- Interface piece between a robot's tool flange and a laser welding head.
- Robot side, ISO 9409-1-80-6-M8: 50 mm H7 centring bore, 6 mm deep; six M8 threads on an 80 mm circle, the first at 30°; an 8 mm pin on the same circle at 0°.
- Head side: a flat plate, 100 x 116 mm, held by four M6 screws at ±36 and ±48 mm from the axis. It covers the M8 positions.
- A 2 mm wire rope that shields the hoses from pull needs an anchor at the edge, at −90°. It pulls with up to about 225 N.
- The head weighs 6 kg and must return to the same place after removal.
- Make 300 a year. Spatter and dust.

The head's plate lies over the flange screws, so their heads have to disappear. With 8.5 mm counterbores for heads 8 mm high, and 5.5 mm of metal under them, the disc comes to 14 mm thick.

A pilot of 49.96 mm, 5 long, enters the 6 mm deep bore and never reaches its floor. An 8 mm reamed hole takes the pin, so the adapter sits at one angle.

The head's plate hides the M8 screws, so the head comes off at the four M6 screws. On their own, their 6.6 mm clearance holes let it go back up to 0.6 mm from where it was, or 0.6° turned, so two dowels locate it. The adapter's head face has two reamed 5 mm holes for them, 8 mm deep, at (18, 50) and (18, −50) mm from the axis, with x toward the pin. Both lie on the pin's side of the axis, so the head can't go on turned half round. A round m6 dowel goes in one and a diamond one in the other, both 5 x 12 mm, pressed into the adapter and sliding in the plate. The diamond one's lands face along x, so it stops the head from turning and forgives a small error in the holes' spacing.

The plate's designer is asked for two holes at the same places, reamed through to between 5.02 and 5.03 mm. The play is then at most 5.03 − 5.004 = 0.03 mm at the round dowel and, with 4.96 mm over the lands, 5.03 − 4.96 = 0.07 mm at the diamond one, 100 mm away. So the head's axis returns within 0.1 mm, and its angle within 0.06°.

The four M6 threads lie 60 mm from the axis. A 140 mm disc leaves 7 mm of metal outside them.

The rope's anchor screws into an M6 hole in the rim, at half the thickness, with a small spot face so that the screw seats squarely on the round edge.

6061 keeps weight off the wrist. Disc and pilot are turned from a slice of bar; the holes are drilled and reamed.

The model, in OpenSCAD:

```openscad
// Head adapter.

$fn = 96;

FIT = 0.04;
LEAD_IN = 0.5;  // chamfer of seats, pilots and turned edges
DRILL_POINT = 140;
above = 0.5;

FLANGE_PILOT = 50;
FLANGE_PILOT_HIGH = 5;

FLANGE_PIN = 8;
FLANGE_PIN_SPOT = [40, 0];

// ISO 9409-1-80-6-M8
TOOL_BOLTS_CIRCLE = 80;
TOOL_BOLTS_COUNT = 6;
TOOL_BOLTS_START = 30;
TOOL_BOLTS_GRIP = 5.5;
TOOL_BOLTS_SUNK = 8.5;
TOOL_BOLTS_CLEARANCE = 9;
TOOL_BOLTS_COUNTERBORE = 14;

ADAPTER_D = 140;
ADAPTER_THICK = TOOL_BOLTS_GRIP + TOOL_BOLTS_SUNK;

HEAD_BOLTS = 6;
HEAD_BOLTS_SPOTS = [[36, 48], [-36, 48], [-36, -48], [36, -48]];

// a round dowel and a diamond one locate the head, one way round only
HEAD_PINS = 5;
HEAD_PINS_LENGTH = 12;
HEAD_PINS_SPOTS = [[18, 50], [18, -50]];

// for the lines' wire rope, on the fibre's side
ANCHOR_THREAD = 6;
ANCHOR_TAP_DRILL = 5;
ANCHOR_DEPTH = 16;
ANCHOR_THREAD_DEPTH = 13.5;
ANCHOR_SINK = [11, 0.3];


// A flat-bottomed bore, down from z = 0.
module bore(d, depth) {
    translate([0, 0, -depth])
        cylinder(d = d, h = depth + above);
}

// A drilled hole, down from z = 0, with the drill's point under its depth.
module drilled(d, depth) {
    rotate_extrude()
        polygon([
            [0, above],
            [d / 2, above],
            [d / 2, -depth],
            [0, -depth - d / 2 / tan(DRILL_POINT / 2)]
        ]);
}

// The turned piece, with the outer corners broken.
module adapter() {
    pilot = (FLANGE_PILOT - FIT) / 2;
    r = ADAPTER_D / 2;
    rotate_extrude($fn = 360)
        polygon([
            [0, -FLANGE_PILOT_HIGH],
            [pilot - LEAD_IN, -FLANGE_PILOT_HIGH],
            [pilot, -FLANGE_PILOT_HIGH + LEAD_IN],
            [pilot, 0],
            [r - LEAD_IN, 0],
            [r, LEAD_IN],
            [r, ADAPTER_THICK - LEAD_IN],
            [r - LEAD_IN, ADAPTER_THICK],
            [0, ADAPTER_THICK]
        ]);
}

module tool_bolts() {
    for (k = [0 : TOOL_BOLTS_COUNT - 1])
        rotate([0, 0, TOOL_BOLTS_START + 360 * k / TOOL_BOLTS_COUNT])
            translate([TOOL_BOLTS_CIRCLE / 2, 0, 0]) {
                bore(TOOL_BOLTS_COUNTERBORE, TOOL_BOLTS_SUNK);
                bore(TOOL_BOLTS_CLEARANCE, ADAPTER_THICK + 0.5);
            }
}

module anchor_hole() {
    bore(ANCHOR_SINK[0], ANCHOR_SINK[1]);
    bore(ANCHOR_THREAD, ANCHOR_THREAD_DEPTH);
    drilled(ANCHOR_TAP_DRILL, ANCHOR_DEPTH);
}

difference() {
    adapter();

    translate([0, 0, ADAPTER_THICK]) {
        tool_bolts();

        for (spot = HEAD_BOLTS_SPOTS)
            translate(spot)
                bore(HEAD_BOLTS, ADAPTER_THICK + 0.5);

        translate(FLANGE_PIN_SPOT)
            bore(FLANGE_PIN, ADAPTER_THICK + 2);

        for (spot = HEAD_PINS_SPOTS)
            translate(spot)
                drilled(HEAD_PINS, HEAD_PINS_LENGTH / 2 + 2);
    }

    translate([0, -ADAPTER_D / 2, ADAPTER_THICK / 2])
        rotate([90, 0, 0])
            anchor_hole();
}
```
